Over the circuit boards on a robot's deck runs a flat guard bar, 5 mm thick, and one of these parts holds it up at each end. With the deck's top as datum, the highest loops of cable under the bar reach 57 mm up, and the bar should clear them by about 10 mm; M3 × 12 screws come up through the 5 mm deck and down through the bar and a 0.5 mm washer, at points 92 mm to each side of the centre line. People will pick the 4.6 kg robot up by the bar, which pulls each support with 23 N, and members will take the bar off often; two supports are needed a year.

The cables reach 57 mm above the deck. With 10 mm of clearance, the post is 67 mm long.

It is sawn from 6 mm hexagon bar in brass C360. The flats let a spanner hold the post while either screw is turned, and this brass drills and taps cleanly and stands repeated screwing.

Each end has an M3 thread 9 mm deep. The lower screw enters by 12 − 5 = 7 mm and the upper one by 6.5 mm, so both tighten before they reach the bottom. Around the thread, about 24 mm² of brass remains, and 23 N loads it to 1 MPa. The width is therefore set by the thread and by a steady seat on the deck, not by the load. Both ends are alike, so the post can go in either way up.

CAD program (CadQuery, mm):

```python
"""Bridge post."""

import math

import cadquery as cq

M3 = 3
HEX_POST, POST_THREAD = 6, 9
BRIDGE_POST_L = 67


def hexagon(across_flats, z0, z1):
    across_corners = across_flats / math.cos(math.radians(30))
    return (
        cq.Workplane("XY")
        .workplane(offset=z0)
        .polygon(6, across_corners)
        .extrude(z1 - z0)
    )


length = BRIDGE_POST_L

post = hexagon(HEX_POST, 0, length)
for end in ("<Z", ">Z"):
    post = (
        post.faces(end)
        .workplane(origin=(0, 0, 0))
        .hole(M3, POST_THREAD)
    )

result = post
```
